- Limits the travel of a robot's shoulder and elbow. The same part should serve both joints.
- It is fixed to a flat machined face on a cast aluminium link, the datum, and runs in a curved groove in the next link.
- Groove: 16.4 mm wide, with its floor 19 mm from the datum face. Its middle radius is 69 mm at the shoulder and 61 mm at the elbow.
- At each end of the groove stands a round polyurethane buffer, 16 mm across, from 4 to 19 mm above the datum face. The buffers will be placed to suit the block.
- Load from the drive at full torque: 5.1 kN at the shoulder, 2.6 kN at the elbow, either way.
- Replaceable after a crash.
- Two per robot, 6,000 a year.

At 5.1 kN, screws in aluminium should clamp, not carry shear. A dowel of 8 mm in the middle takes the blow, at 5,100 / 50 mm² = 102 MPa, and an M5 screw on each side holds the block down.

That pattern gives the size. The block is 12 mm wide, 32 mm long at mid width and 18 mm high, which leaves 1 mm above the groove's floor. The screw heads are sunk 5 mm, flush with the top.

Straight ends would meet the buffers 20° askew at the shoulder and 23° at the elbow, because the groove curves. I mitre them by 15°, which brings them within 8° of square at both radii. With the long side outward and the block set 1.1 mm inside the middle radius, about 1 mm stays free on each side of it in both grooves.

C45 bright flat bar already has the 12 × 18 mm section. Two mitre cuts, drilling and reaming finish the shape, and blackening protects it.

CAD program (FreeCAD, mm):

```python
"""Stop block."""

import math
import FreeCAD as App
import Part
from FreeCAD import Vector

PIN_PRESS = 0.02
PIN_DEPTH = {3: 4, 4: 6, 8: 10}
STOP_L = 32
STOP_W = 12
STOP_H = 18
STOP_PITCH = 18
STOP_MITRE = 15
STOP_KEY = 8


def both(points):
    """The points and their mirror images about the second axis."""
    return [(s * u, v) for u, v in points for s in (1, -1)]


CLEAR = {3: 3.4, 4: 4.5, 5: 5.5}
POINT = 0.3


def pin_seat(d=4):
    """The hole into which a pin is pressed."""
    r, depth = (d - PIN_PRESS) / 2, PIN_DEPTH[d]
    core = r - 0.2 / 2
    deep = depth + 1  # How deep the drill's full diameter goes.
    profile = [(0, -0.5), (r, -0.5), (r, depth), (core, depth), (core, deep), (0, deep + 2 * POINT * core)]
    points = [Vector(u, 0, h) for u, h in profile]
    face = Part.Face(Part.makePolygon(points + points[:1]))
    return face.revolve(Vector(0, 0, 0), Vector(0, 0, 1), 360)


seat_depth = 5
stop_points = both([(STOP_PITCH / 2, 0)])
STOP_SEATS = [Part.makeCylinder(9 / 2, seat_depth + 0.5, Vector(u, v, STOP_H - seat_depth)) for u, v in stop_points]
STOP_HOLES = [Part.makeCylinder(CLEAR[5] / 2, STOP_H + 1, Vector(u, v, -0.5)) for u, v in stop_points]
STOP_KEY_SEAT = pin_seat(d=STOP_KEY)

slope = STOP_W * math.tan(math.radians(STOP_MITRE))
long_side = STOP_L + slope
short_side = STOP_L - slope
corners = [
    Vector(-long_side / 2, -STOP_W / 2, 0),
    Vector(long_side / 2, -STOP_W / 2, 0),
    Vector(short_side / 2, STOP_W / 2, 0),
    Vector(-short_side / 2, STOP_W / 2, 0),
]
stop = Part.Face(Part.makePolygon(corners + corners[:1])).extrude(Vector(0, 0, STOP_H))
for tool in STOP_SEATS + STOP_HOLES + [STOP_KEY_SEAT]:
    stop = stop.cut(tool)

result = stop.removeSplitter()
Part.show(result)
```
